At the mouth of a racking lane, a truck sometimes brings a pallet in slightly low. On the lane's right side this part must lead the pallet's edge up to the rail. Datum: lane centreline, front of the mouth plate, and the face that pallets lie on.

- Catch pallets up to 15 mm low. The pallet's end is 600 mm from the centreline.
- The guide's top may not rise above the pallet face.
- It sits on the front of the mouth plate, whose two 9 mm holes, 548 and 625 mm out and 122 mm down, must stay open through it.
- Room: from the rail's lip, 465 mm out, to bolt heads at 692 mm. It may stand up to 70 mm into the aisle.
- Knocks from loaded pallets of up to 1,500 kg, in cold stores.
- 400 a year.

The pallet needs a ramp, and the ramp needs a stiff nose under it. I fold both from one strip of 4 mm S235 with three bends. A foot lies flat on the mouth plate, a slope runs out and up from it, an upright nose stands about 59 mm into the aisle, and the ramp leads back towards the rail.

The ramp rises about 20 mm at 25°, so a pallet 15 mm low meets the slope and not the nose. Its upper edge ends about 0.4 mm below the pallet face, so a pallet at the right height passes over it.

The guide spans 467 to 650 mm from the centreline. The nose uses all of that, while the ramp begins at 522 mm and the foot at 488 mm. The pallet's end at 600 mm is well on the ramp.

On its fold alone, the ramp would be too weak for a loaded pallet. While the front edge of 1,500 kg is lifted, the ramp on each side bears about a quarter of the weight, 3.7 kN. At the ramp's free end, 44 mm from its fold, that would make about 160 N m, and the fold, 128 mm wide, yields at 80 N m. So two upright ribs of 4 mm S235 stand under the ramp, 540 and 600 mm from the centreline. They fill the hollow between mouth plate, slope, nose and ramp, and are welded to all four. Their lowest corner, where the slope meets the mouth plate, is cut off by 15 mm and stays unwelded, so that no water stands between them. From the ramp's end their edge falls to the plate, 20 mm below the pallet face: higher up, the plate's own edge slopes away behind the inner rib.

The pallet lies on 78 mm of the ramp's width, with 47 N on each millimetre. Between the ribs, 60 mm apart, that makes about 21 N m, and the ramp, 48 mm from fold to end, yields at 30 N m there.

Two 9 mm holes in the foot match the plate's. They are drilled in a jig. The folded strip and its ribs are then tumbled, and the ribs are welded in from the open back. The part is welded to the plate, its ribs through the open ends of the hollow, and coated with it.

CAD program (OpenSCAD, mm):

```openscad
// Entry guide. x counts from the lane's centreline and y from the mouth plate's front, into the lane;
// z = 0 lies 228 mm below the face that pallets lie on.

$fn = 96;
eps = 0.01;

SHELL = 4;  // the sheet's thickness, and its inner bend radius
PALLET_Z = 228;
GUIDE_X = [467, 650];
GUIDE_NOTCH = [522, 488];
GUIDE_HOLES = [[548, 106], [625, 106]];
CLEAR_8 = 9;  // clearance hole for an M8 screw, ISO 273

GUIDE_LINE = [[0, 92], [0, 124], [-55, 152], [-55, 203], [-9, PALLET_Z - 4]];
// The ribs under the ramp are welded in; their lowest corner is cut off, to let water out
RIB_X = [540, 600];
RIB_FOOT = [[0, 139], [-13.75, 131]];
RIB_TOP = [[0, PALLET_Z - 20], GUIDE_LINE[4]];
RIB_SINK = 1;  // the ribs' overlap with the sheet

low = GUIDE_LINE[2].y + 6;
high = GUIDE_LINE[3].y - 6;

function unit(v) = v / norm(v);
function left(a, b) = let (d = unit(b - a)) [-d.y, d.x];

// The directions to the left of the line, before and after its point i
function lefts(line, i) =
    let (n = len(line))
    [left(line[max(i - 1, 0)], line[max(i, 1)]),
     left(line[min(i, n - 2)], line[min(i + 1, n - 1)])];

// Point i of the line, moved to the left by a distance
function moved(line, i, distance) =
    let (s = lefts(line, i))
    line[i] + (s[0] + s[1]) * distance / (1 + s[0] * s[1]);

// The arc that rounds corner p between its neighbours a and b
function rounded(a, p, b, r) =
    let (
        u = unit(a - p),
        v = unit(b - p),
        half = acos(u * v) / 2,
        centre = p + unit(u + v) * r / sin(half),
        from = p + u * r / tan(half) - centre,
        start = atan2(from.y, from.x),
        sweep = (180 - 2 * half) * (cross(u, v) > 0 ? -1 : 1),
        steps = ceil(abs(sweep) * $fn / 360)
    )
    [for (k = [0:steps]) centre + r * [cos(start + sweep * k / steps), sin(start + sweep * k / steps)]];

// A closed outline; the third number rounds that corner.
module outline(points) {
    n = len(points);
    xy = [for (p = points) [p.x, p.y]];
    polygon([
        for (i = [0:n - 1])
            each points[i][2] > 0
                ? rounded(xy[(i + n - 1) % n], xy[i], xy[(i + 1) % n], points[i][2])
                : [xy[i]]
    ]);
}

// The section of a bent sheet that lies to the left of the line.
module folded(line, thickness, radius) {
    n = len(line);
    turns = [for (i = [0:n - 1]) let (s = lefts(line, i)) cross(s[0], s[1])];
    near = [
        for (i = [0:n - 1])
            [line[i].x, line[i].y,
             abs(turns[i]) < 1e-6 ? 0 : turns[i] > 0 ? radius + thickness : radius]
    ];
    far = [
        for (i = [n - 1:-1:0])
            let (other = moved(line, i, thickness))
            [other.x, other.y,
             abs(turns[i]) < 1e-6 ? 0 : turns[i] > 0 ? radius : radius + thickness]
    ];
    outline(concat(near, far));
}

// A section in y and z, extruded along x
module raised(from, to) {
    translate([from, 0, 0])
        rotate([90, 0, 90])
            linear_extrude(to - from)
                children();
}

module notch(x, z0, z1) {
    depth = SHELL - GUIDE_LINE[2].x;
    translate([GUIDE_X[0] - 1, -depth - 1, z0])
        cube([x - GUIDE_X[0] + 1, depth + 2, z1 - z0]);
}

// The free edges run on into the sheet, and so do the welded ones
module rib() {
    polygon([
        RIB_FOOT[0],
        RIB_FOOT[1] + (RIB_FOOT[1] - RIB_FOOT[0]) * 0.1,
        moved(GUIDE_LINE, 2, RIB_SINK),
        moved(GUIDE_LINE, 3, RIB_SINK),
        RIB_TOP[1] + (RIB_TOP[1] - RIB_TOP[0]) * 0.1,
        RIB_TOP[0]
    ]);
}

union() {
    difference() {
        raised(GUIDE_X[0], GUIDE_X[1])
            folded(GUIDE_LINE, SHELL, SHELL);
        notch(GUIDE_NOTCH[0], high, PALLET_Z);
        notch(GUIDE_NOTCH[1], 0, low);
        for (p = GUIDE_HOLES)
            translate([p.x, eps, p.y])
                rotate([90, 0, 0])
                    cylinder(d = CLEAR_8, h = SHELL + 2 * eps);
    }
    for (x = RIB_X)
        raised(x - SHELL / 2, x + SHELL / 2)
            rib();
}
```
